This conductor joins three power chips to a terminal foot and passes their heat into a ceramic plate. We need 240,000 a year.

Positions are from the ceramic's centre, in mm. Its twin lies mirrored at negative y.

- **Ceramic:** alumina, 51 (x) by 59 (y), 0.38 thick, with 0.3 copper underneath.
- **Chips, centred at y 20.5:** two switches of 11 x 13 at x -10 and 17.5, 190 W each; one diode of 15 x 13 at x 3.75, 360 W. Switches and diode conduct in turn.
- **Foot:** sole from x -21 to -16.5, and y 14 to 19.5 or 21.5 to 27, depending on the plate. It carries 200 A and pulls 25 N. One conductor in 12 also takes a 2.4 mm sense pin at (-19.5, 17).
- **Insulation:** 1 mm under gel to the ceramic's edges and the emitter conductor, which ends at y 12.
- **Temperature:** -40 to 150 °C, with repeated 100 K swings.

The foil has to carry 200 A sideways and chip heat straight down, so I use ETP copper, direct-bonded to the alumina with no glue layer in the heat's way.

It is 0.3 thick, like the copper underneath. Copper shrinks more than alumina on cooling, and similar layers on both faces keep the plate from bowing much. The section is 15 × 0.3 = 4.5 mm², or 44 A/mm². Even if all of it ran 40 mm, the loss would be about 200² × 0.0002 Ω = 8 W, against 380 W from the two switches.

The 15 mm width leaves 1 mm beside the 13 mm chips and 1 mm to the emitter conductor. The 48 mm length leaves 1 mm past the last chip, a 1.5 mm bare rim, and room for the foot and sense pin at the other end.

A plain rectangle with 0.5 mm corner radii is blanked from strip in one stroke, and fits every position either way round.

The model, in build123d:

```python
"""Collector foil, drawn about its own centre, which lies at x 0, y 20.5 from the ceramic's. Its underside, on the ceramic, is z = 0."""

from build123d import *

CERAMIC_W = 51
CERAMIC_L = 59
FOIL_T, RIM, FOIL_GAP, FOIL_R = 0.3, 1.5, 1, 0.5  # the foils are stamped before bonding, not etched after it
EMITTER_L = 24
FOIL_W, FOIL_L = CERAMIC_W - 2 * RIM, CERAMIC_L - 2 * RIM
COLLECTOR_L = (FOIL_L - EMITTER_L) / 2 - FOIL_GAP
width = FOIL_W
length = COLLECTOR_L
thickness = FOIL_T
radius = FOIL_R

with BuildPart() as sheet:
    with BuildSketch():
        RectangleRounded(width, length, radius)
    extrude(amount=thickness)

result = sheet.part
```
